Under the deck of a wheeled site robot, two upright plates carry the drive wheels, and this part braces them against each other and against the deck. Measured from the robot's centre line and the floor, the wheel plates' inner faces stand at 273 mm to either side and reach from 45 to 235 mm up, where the deck's underside begins; in one of the two places where it is used, a 16 mm conduit must pass at 30 mm left and 190 mm up, and a cable bundle 30 mm across at 110 mm right and the same height. A wheel may press up with 2.5 kN, 46 mm outside its plate's middle, and push sideways at the floor with half of that; the floor is dusty and wet with paint, nothing may hang lower than the wheel plates, and 120 pieces are needed a year.

The wheel load bends its plate by 2.5 x 46 = 115 N m, and the side push adds 1.25 x 235 = 294 N m. A flat plate standing on edge takes both in its own plane.

I cut it by laser from 8 mm S235, which welds to its steel neighbours, and coat it after welding. It is 546 mm long, to fill the space between the wheel plates, and 175 mm high, from the deck down to 60 mm above the floor. Even if one plate took everything, the full section would see 409,000 / 40,800 = 10 MPa, so the holes can be generous.

Both holes are 50 mm, so one size of grommet serves conduit and bundle. The plate in the other place is cut alike, which saves a second part. The holes leave 20 mm of steel under the deck and 105 mm below. Since they aren't symmetrical, the plate has a left and a right end.

The model, in CadQuery:

```python
"""Cross plate."""

import cadquery as cq

DECK_UNDER = 235
GROUND_GAP = 45
CROSS_T = 8
WHEEL_PLATE_X = 273
CROSS_WAYS = ((-30, 190), (110, 190))
CROSS_WAY_D = 50

result = (
    cq.Workplane("XY")
    .moveTo(-WHEEL_PLATE_X, GROUND_GAP + 15)
    .lineTo(WHEEL_PLATE_X, GROUND_GAP + 15)
    .lineTo(WHEEL_PLATE_X, DECK_UNDER)
    .lineTo(-WHEEL_PLATE_X, DECK_UNDER)
    .close()
    .pushPoints(CROSS_WAYS)
    .circle(CROSS_WAY_D / 2)
    .extrude(CROSS_T)
)
```
